This is the liquid tank of a crop-spraying drone. Sizes are in mm from the drone's centre line, heights above the ground.

- Carries 30 litres of pesticide or fertiliser, with room for air, and drains fully through one outlet at the bottom centre, height 180. Its weld-in boss needs a 22 mm hole.
- Hangs on four weld-in bosses that need 22 mm holes, at x ±189, y ±90, height 376. Their faces point outward and 31° down. Up to 850 N on one boss.
- A battery tray covers x ±165, y ±132, with its underside at 572. Screw heads stand 2.2 below it.
- Fillers with 60 mm bores must be reachable on both sides, beside the tray. Their weld-in necks need 64 mm holes.
- Four 25 mm legs run from (±130, ±104) at height 753 to (±345, ±215) at height 20. The tank is raised between them from below.
- A pump bolts to the rear, toward +y, on four bosses, 64 × 50 apart, centred at height 346. They need 14 mm holes.
- 100 a year.

A hollow body of this size, at 100 a year, suits rotational moulding: the tool is cheap and there is no core. HDPE resists farm chemicals and can be welded, so all bosses and necks are welded on afterwards. The wall is 3 mm.

From a small sump, 140 × 112 mm, the sides rise at about 59° to shoulders 414 × 380 mm. Liquid therefore runs to the sump from every side, and only a film stays on its flat floor. The same slopes give the hanger bosses and pump their flat faces. The corners are cut back beside the legs.

The top stops at 560, under the tray and 9.8 mm below its screw heads. This process needs the room: at 1%, the top can come out 1.8 mm high over the 184 mm from the hanger bosses, and bow by 3.4 mm over its 344 mm length, about 5 mm in all. A top at 568 would leave only 1.8 mm, and gain under a litre. Two wings, 132 mm deep, rise past the tray's sides to about 624 and carry the fillers. They make the tank about 702 mm wide. It holds about 36.5 litres to the brim.

Edges are rounded by 6 to 16 mm so the powder flows and the wall stays even. The front, toward -y, also has a recess and a shallow channel, but no boss holes. Blind bosses like the pump's would carry nothing there, and would add four welds that could leak. The drone's assembly has eight of these bosses; its designer is asked to leave out the front four.

The part in CadQuery (millimetres):

```python
"""Tank."""

import math
import cadquery as cq

AXIS_Z = 780
PLATE_T = 3
ROOT_H = 24
DECK_LOW = AXIS_Z - ROOT_H
BELLY = DECK_LOW - PLATE_T
FOAM_D = 40
LEG_TOP, LEG_FOOT = cq.Vector(130, 104, BELLY), cq.Vector(345, 215, FOAM_D / 2)
LEG_WAY = (LEG_FOOT - LEG_TOP).normalized()
HANGER_REACH = 27
HANGER_DROP = 40
HANGER_Y = 90
TANK = [(180, 70, 56, 24, 18), (405, 207, 190, 48, 36), (560, 172, 122, 36, 27)]  # the top may rise and bow by 5 in moulding; the tray's screw heads are 9.8 above it
WING = [(130, 528), (196, 574), (228, 625), (340, 605), (354, 572), (190, 416), (130, 416)]
WING_HALF, TANK_WALL = 66, 3
RECESS = [(-103, 488), (103, 488), (114, 620), (-114, 620)]
RECESS_Y = 104
CHANNEL_W, CHANNEL_ENDS, CHANNEL_DEPTH = 36, (-150, 45), 3
INSERT_FLANGE = 2
INSERT_Z = 346
INSERT_PITCH = (64, 50)
INSERT_HOLE = 14
MOUNT_HOLE = 22
NECK_BORE = 60
OUTLET_D = 16
X, Y = cq.Vector(1, 0, 0), cq.Vector(0, 1, 0)
SIDES = (-1, 1)
CORNERS = [(sx, sy) for sx in SIDES for sy in SIDES]


def frame(at, z, x):
    return cq.Plane(origin=at, xDir=x, normal=z)


def mirrored(v, sx, sy):
    return cq.Vector(v.x * sx, v.y * sy, v.z)


def on_leg(sx, sy, z):
    return mirrored(LEG_TOP + LEG_WAY * ((z - LEG_TOP.z) / LEG_WAY.z), sx, sy)


SUMP, SHOULDER = TANK[0], TANK[1]
FLANK = cq.Vector(SHOULDER[0] - SUMP[0], 0, SUMP[1] - SHOULDER[1]).normalized()
BREAST = cq.Vector(0, SHOULDER[0] - SUMP[0], SUMP[2] - SHOULDER[2]).normalized()
RAIL_Z = LEG_TOP.z + LEG_WAY.z * (HANGER_REACH + INSERT_FLANGE - (LEG_TOP - cq.Vector(SHOULDER[1], 0, SHOULDER[0])).dot(FLANK)) / LEG_WAY.dot(FLANK)
TANK_HANGERS = [frame((on_leg(sx, 1, RAIL_Z).x, sy * HANGER_Y, RAIL_Z), Y * -sx, mirrored(FLANK, sx, 1)) for sx, sy in CORNERS]
BREAST_Y = SUMP[2] + (INSERT_Z - SUMP[0]) * -BREAST.z / BREAST.y
BREASTS = [frame((0, s * BREAST_Y, INSERT_Z), mirrored(BREAST, 1, s), X * -s) for s in SIDES]
MOUNTS = [frame(h.toWorldCoords((-HANGER_REACH - INSERT_FLANGE, -HANGER_DROP, 0)), h.xDir, h.yDir) for h in TANK_HANGERS]
INSERTS = [frame(BREASTS[1].toWorldCoords((sx * INSERT_PITCH[0] / 2, sy * INSERT_PITCH[1] / 2, 0)), BREASTS[1].zDir, BREASTS[1].xDir) for sx, sy in CORNERS]  # for the pump, at the rear only
NECKS = [frame((s * (WING[2][0] + WING[3][0]) / 2, 0, (WING[2][1] + WING[3][1]) / 2), (s * (WING[2][1] - WING[3][1]), 0, WING[3][0] - WING[2][0]), Y) for s in SIDES]


def creases(body):
    """The edges at which two faces meet at an angle."""
    solid = body.val()

    def is_crease(edge):
        faces = edge.ancestors(solid, "Face").Faces()
        if len(faces) != 2:
            return False
        middle = edge.positionAt(0.5)
        return math.degrees(faces[0].normalAt(middle).getAngle(faces[1].normalAt(middle))) > 3

    return body.edges().filter(is_crease)


def rounded_prism(points, y0, y1, r):
    return (
        cq.Workplane("XZ", origin=(0, y0, 0))
        .polyline(points)
        .close()
        .extrude(y0 - y1)
        .edges()
        .fillet(r)
    )


def tank_form():
    rings = [[(x, cy - y, z), (x, y - cy, z), (x - cx, y, z), (cx - x, y, z), (-x, y - cy, z), (-x, cy - y, z), (cx - x, -y, z), (x - cx, -y, z)] for z, x, y, cx, cy in TANK]
    facets = [rings[0], rings[-1], *([a[i - 1], a[i], b[i], b[i - 1]] for a, b in zip(rings, rings[1:]) for i in range(8))]
    faces = [cq.Face.makeFromWires(cq.Wire.makePolygon([cq.Vector(*p) for p in f], close=True)) for f in facets]
    belly = cq.Solid.makeSolid(cq.Shell.makeShell(faces))
    recess = rounded_prism(RECESS, -SHOULDER[2] - 34, -RECESS_Y, 10)
    wings = [rounded_prism([(s * x, z) for x, z in WING], -WING_HALF, WING_HALF, 16) for s in SIDES]
    channel = rounded_prism([(sx * CHANNEL_W / 2, z) for sx, z in ((-1, -CHANNEL_DEPTH), (1, -CHANNEL_DEPTH), (1, 20), (-1, 20))], *CHANNEL_ENDS, 8)
    channel = cq.Workplane(obj=channel.val().moved(cq.Location(BREASTS[0])))

    form = cq.Workplane(obj=belly).edges().fillet(14).cut(recess)
    form = creases(form).fillet(8)
    form = form.union(wings[0]).union(wings[1]).cut(channel)
    return creases(form).fillet(6).clean()


tank = tank_form().solids().shell(-TANK_WALL)
for place, d in [
    *((n, NECK_BORE + 4) for n in NECKS),
    *((i, INSERT_HOLE) for i in INSERTS),
    *((m, MOUNT_HOLE) for m in MOUNTS),
    (frame((0, 0, SUMP[0]), (0, 0, -1), X), OUTLET_D + 6),
]:
    tank = tank.cut(cq.Workplane(place).workplane(offset=1).circle(d / 2).extrude(-(TANK_WALL + 2)))

result = tank
```
